Under a drone's hinged arm runs an open channel full of leads, which this piece closes. Distances are outward from the hinge axis, heights upward from the arm's rim. The arm is 12.6 mm wide, with inner flanks 4.65 mm from its centreline out to 36 mm and 5.1 mm beyond, and ends in a half circle about the hinge; a motor housing begins at 60.6 mm. The fixed hinge lug lies 1.3 mm below the rim and the arm slides round on it, about a 5.4 mm post. At 5.5 mm a sprung plunger works through the piece: its nose is 2.7 mm wide, its collar 3.4 mm, and with the arm off the drone it pushes down with about 7 N. Bosses for 1.4 mm screws, with heads 2.7 mm wide and 1.16 mm high, end 1.1 mm above the rim at 12.5 and 55 mm. The rotor lifts 0.8 N at 78 mm. 400,000 a year.

Besides hiding leads, the cover is the arm's sliding face and the plunger's retainer. A flat ABS moulding 1.2 mm thick does all three, and leaves 0.1 mm of running play over the lug.

The hole for the post is 5.9 mm, a quarter millimetre clear all round, so the arm's own bore guides the hinge. The plunger's hole is 2.85 mm: the nose slides through and the collar cannot.

Nothing may stand out of the sliding face, so the screw heads sink into 3 mm counterbores 1.3 mm deep. That is more than the cover's thickness, so 5 mm bosses rise inside and leave 1 mm of plastic under each head. Two lips, 0.1 mm from the flanks, keep the outer part in line. The lower edges have a 0.5 mm chamfer, except at the outer end.

The model, in build123d:

```python
"""Wire cover. x runs outward from the rotor's axis and z upward from the top of the arm's beam: the hinge axis is at x = -78, the arm's rim at z = -7.3."""

import math
from build123d import *

ARM_WALL = 1.2
DRAFT, PIN_DRAFT = 1.0, 0.7
BIG, SMALL = 1.7, 1.4  # thread-forming screws
CLEAR = {BIG: 1.9, SMALL: 1.6}
HEAD = {BIG: (3.2, 1.41), SMALL: (2.7, 1.16)}
ARM_LENGTH = 78
ARM_HALF = 6.3
ARM_DEPTH = 8.5
BEAM_RIM = ARM_WALL - ARM_DEPTH
TOWER_FROM = -17.4
COVER_SCREWS, COVER_BORE = [(-65.5, 0), (-23, 0)], 5.9
COVER_SEAT = 0.1 + BEAM_RIM
KEEL_TO = -42
DETENT_RADIUS = 5.5
DETENT_PLAY = 0.15
DETENT_NOSE_D = 2.7
DETENT_AT = (DETENT_RADIUS - ARM_LENGTH, 0)
CUT = Mode.SUBTRACT


def slope(degrees):
    return math.tan(math.radians(degrees))


def shifted(points, by, closed=True):
    """The line through the points, moved to its left."""
    ways = [(Vector(b) - Vector(a)).normalized() for a, b in zip(points, points[1:] + points[:1])]
    out = []
    for k, point in enumerate(points):
        before = ways[k - 1] if closed or k else ways[0]
        after = ways[k] if closed or k < len(points) - 1 else before
        step = (before + after) * (by / (1 + before.dot(after)))
        out.append((point[0] - step.Y, point[1] + step.X))
    return out


def anticlockwise(points):
    return points if sum(a[0] * b[1] - a[1] * b[0] for a, b in zip(points, points[1:] + points[:1])) > 0 else points[::-1]


def box(x0, x1, y0, y1):
    return [(x0, y0), (x1, y0), (x1, y1), (x0, y1)]


def outline(points, z, inset=0, corner=0):
    wire = Wire.make_polygon([(x, y, z) for x, y in shifted(anticlockwise(points), inset)])
    return Face(wire).fillet_2d(corner - inset, wire.vertices()).outer_wire() if corner > inset and corner else wire


def drafted(points, z0, z1, corner=0, draft=DRAFT, inset=0):
    """A prism with this outline at z0, which narrows toward z1; a negative draft widens it."""
    return Solid.make_loft([outline(points, z0, inset, corner), outline(points, z1, inset + slope(draft) * abs(z1 - z0), corner)], ruled=True)


def peg(at, d, z0, z1, draft=PIN_DRAFT):
    """A round boss or core pin of diameter d at z0, which narrows toward z1."""
    base, length = Plane((at[0], at[1], z0), x_dir=(1, 0, 0), z_dir=(0, 0, 1 if z1 > z0 else -1)), abs(z1 - z0)
    return Solid.make_cone(d / 2, d / 2 - slope(draft) * length, length, base) if draft else Solid.make_cylinder(d / 2, length, base)


def both(*solids):
    return [copy for solid in solids for copy in (solid, solid.mirror(Plane.XZ))]


end, lip, half = TOWER_FROM - 0.2, ARM_HALF - ARM_WALL - 0.1, ARM_HALF - 0.05
with BuildPart() as cover:
    with BuildSketch(Plane.XY.offset(BEAM_RIM)):
        with Locations(((end - ARM_LENGTH) / 2, 0)):
            Rectangle(end + ARM_LENGTH, 2 * half)
        with Locations((-ARM_LENGTH, 0)):
            Circle(half)
    extrude(amount=-ARM_WALL)
    chamfer(cover.edges().group_by(Axis.Z)[0].sort_by(Axis.X)[:-1], 0.5)
    add([peg((-ARM_LENGTH, 0), COVER_BORE, BEAM_RIM, -ARM_DEPTH, 0), peg(DETENT_AT, DETENT_NOSE_D + DETENT_PLAY, BEAM_RIM, -ARM_DEPTH, 0)], mode=CUT)
    add(both(drafted(box(KEEL_TO + 2, end - 4, lip - 1, lip), BEAM_RIM, BEAM_RIM + 1)))
    add([peg(at, HEAD[SMALL][0] + 2.3, BEAM_RIM, COVER_SEAT + 1) for at in COVER_SCREWS])
    with Locations(*[Plane((x, y, -ARM_DEPTH), z_dir=(0, 0, -1)) for x, y in COVER_SCREWS]):
        CounterBoreHole(CLEAR[SMALL] / 2, HEAD[SMALL][0] / 2 + 0.15, COVER_SEAT + ARM_DEPTH)

result = cover.part
```
